A centrifuge rotor sits on a drive cone and has to be held down by hand, with a torque bar for the last part of a turn. This part does that. Heights are from the rotor's top face.
- It passes a 12.5 mm hole in the rotor and enters an M12 thread in the cone, which starts at −28 mm.
- If the rotor's drive pins stand on the cone's teeth, the rotor rides 17 mm high; the thread must then stay out of reach.
- The bar is 8 mm thick and is used at 6 N·m.
- A guide pin with an M6 stud, 9 mm long, screws into the top.
- The lid's knob has a neck 22 mm across, countersunk to 17 mm. At speed it comes down and must be stopped at +48 mm.
- Washed, wiped with ethanol, steamed at 121 °C.
- 400 a year.

The safety point is the stem's length. At 44 mm it reaches 16 mm into the cone when the rotor is seated. With the rotor 17 mm too high it ends 1 mm short, so the user can't tighten a rotor that hasn't dropped home.

The part is turned from 17-4PH, with stem and shoulder in one chucking so that the shoulder is square to the thread. Only the last 18 mm of the stem is threaded, behind a 9.4 mm relief. The barrel is 38 mm across, which gives a broad clamping face and a good grip for the fingers, and 48 mm high, where the knob's neck must stop.

An 8.5 mm cross hole takes the bar, 18.5 mm below the top. The M6 hole is drilled 12 mm deep and ends 2.25 mm above it.

CAD program (FreeCAD, mm):

```python
"""Post."""

import FreeCAD as App
import Part
from FreeCAD import Vector

POST_D = 38
POST_H = 48
POST_CHAMFER = 1
BAR_HOLE = 8.5
BAR_DOWN = 18.5
STEM_D = 12
STEM_L = 44
THREAD_L = 18
RELIEF_D = 9.4
RELIEF_W = 4
STUD_D = 6
STUD_TAP = 10.5
STUD_DRILL = 12

relief = THREAD_L - STEM_L
stem_chamfer = (STEM_D - RELIEF_D) / 2
side = [
    (0, -STEM_L),
    (STEM_D / 2 - stem_chamfer, -STEM_L),
    (STEM_D / 2, -STEM_L + stem_chamfer),
    (STEM_D / 2, relief),
    (RELIEF_D / 2, relief),
    (RELIEF_D / 2, relief + RELIEF_W),
    (STEM_D / 2, relief + RELIEF_W),
    (STEM_D / 2, 0),
    (POST_D / 2 - POST_CHAMFER, 0),
    (POST_D / 2, POST_CHAMFER),
    (POST_D / 2, POST_H - POST_CHAMFER),
    (POST_D / 2 - POST_CHAMFER, POST_H),
    (0, POST_H),
    (0, -STEM_L),
]
profile = Part.Face(Part.makePolygon([Vector(x, 0, z) for x, z in side]))
post = profile.revolve(Vector(0, 0, 0), Vector(0, 0, 1), 360)

# M6 for the guide pin
post = post.cut(Part.makeCylinder(STUD_D / 2, STUD_TAP, Vector(0, 0, POST_H - STUD_TAP)))
post = post.cut(Part.makeCylinder((STUD_D - 1) / 2, STUD_DRILL, Vector(0, 0, POST_H - STUD_DRILL)))

# for a torque bar of 8
post = post.cut(Part.makeCylinder(BAR_HOLE / 2, 2 * POST_D, Vector(-POST_D, 0, POST_H - BAR_DOWN), Vector(1, 0, 0)))

result = post
Part.show(result)
```
